On each side of a toy rover, a driven gear must pass its motion on to two wheel gears. An intermediate gear does this for each wheel, so 400,000 are needed a year.

Distances are from the housing's outer face:
- It turns on a fixed split stud of the housing, 4.35 mm thick at its barbs and 0.6 degrees a side thicker toward the housing. The barbs start at 6.6 mm, are 5.1 mm across and must hold it.
- Both neighbours have 24 teeth of module 0.9, 20 degrees, with a profile shift of -0.3. Their axes are 16.2 mm from the stud, and their teeth lie from 2.1 to 7.7 mm.
- Beyond 7.7 mm each neighbour has a disc of 23.4 mm diameter, which must not be touched.
- A blocked wheel can put 7.3 N on a tooth.
- A child snaps it on and pulls it off.

With 24 teeth on the neighbour and centres of 16.2 mm, module 0.9 leaves 12 teeth. A shift of +0.3 cancels the neighbours' -0.3, keeps the centres and strengthens the small gear.

It is moulded in acetal, for low friction on a plastic stud. The teeth share 4.9 mm of face with each neighbour, so 7.3 N gives about 7 MPa at the root.

The bore has the stud's own draft, from 4.5 mm at the outer end to 4.63 mm at the housing. The play is therefore an even 0.15 mm along its length. A lead-in at the inner end gathers the prongs.

The bore stops at 6.2 mm, and a 6.2 mm recess beyond it lets the barbs catch below the gear's outer face. That face is 6.8 mm from the gear's back; even pulled out against the barbs, it stays 0.4 mm short of the discs.

A 14.4 mm flange, 1.3 mm thick, runs against the housing. The mould parts between flange and teeth.

CAD program (CadQuery, mm):

```python
"""Idler. Z points outward from the flange's back, which stands 0.2 mm off the housing's outer face."""

import math
import cadquery as cq


def polar(radius, angle):
    return radius * math.cos(math.radians(angle)), radius * math.sin(math.radians(angle))


DRAFT = 1
FIT_DRAFT = 0.6
HOLE = 4.5
LEAD_IN = 0.4
OUTER_M = 0.9
IDLER_Z = 12
OUTER_SHIFT = 0.3
IDLER_L = 6.8
IDLER_FLANGE_D = 14.4
IDLER_FLANGE_T = 1.3
IDLER_BORE_L = 6.2
BACKLASH, DEDENDUM = 0.16, 1.35  # of a module; the backlash is that of a pair


def turned(profile):
    """A profile (radius, z) revolved about Z."""
    return cq.Workplane("XZ").polyline(profile).close().revolve(360, (0, 0), (0, 1))


def post(d, z0, z1, lean=DRAFT):
    """A round boss or hole from z0 to z1, which narrows by the draft."""
    return turned([(0, z0), (d / 2, z0), (d / 2 - abs(z1 - z0) * math.tan(math.radians(lean)), z1), (0, z1)])


def stud_bore(z0, z1):
    """The bore of what turns on a stud: a lead-in at z0, and the stud's draft up to z1."""
    mouth = HOLE / 2 + (z1 - z0) * math.tan(math.radians(FIT_DRAFT))
    return turned([(0, z0), (mouth + LEAD_IN, z0), (mouth, z0 + LEAD_IN), (HOLE / 2, z1), (0, z1)])


def teeth(module, count, shift, z0, z1, addendum=1):
    """An involute spur gear of 20 degrees from z0 to z1, with a tooth on +X and its root inside the base circle."""
    pressure, pitch = math.radians(20), module * count / 2
    base, root, tip = pitch * math.cos(pressure), pitch - module * (DEDENDUM - shift), pitch + module * (addendum + shift)

    def half(radius):
        roll = math.acos(base / radius)
        return math.degrees((math.pi / 2 + 2 * shift * math.tan(pressure) - BACKLASH / 2) / count + math.tan(pressure) - pressure - math.tan(roll) + roll)

    middle, step = (base + tip) / 2, 360 / count
    gear = cq.Workplane("XY", origin=(0, 0, z0)).moveTo(*polar(root, -half(base)))
    for tooth in (k * step for k in range(count)):
        gear = (
            gear.lineTo(*polar(base, tooth - half(base)))
            .threePointArc(polar(middle, tooth - half(middle)), polar(tip, tooth - half(tip)))
            .threePointArc(polar(tip, tooth), polar(tip, tooth + half(tip)))
            .threePointArc(polar(middle, tooth + half(middle)), polar(base, tooth + half(base)))
            .lineTo(*polar(root, tooth + half(base)))
            .threePointArc(polar(root, tooth + step / 2), polar(root, tooth + step - half(base)))
        )
    return gear.close().extrude(z1 - z0)


result = (
    post(IDLER_FLANGE_D, IDLER_FLANGE_T, 0)
    .union(teeth(OUTER_M, IDLER_Z, OUTER_SHIFT, IDLER_FLANGE_T, IDLER_L, addendum=0.85))
    .cut(stud_bore(0, IDLER_BORE_L))
    .cut(post(6.2, IDLER_L, IDLER_BORE_L))
)
```
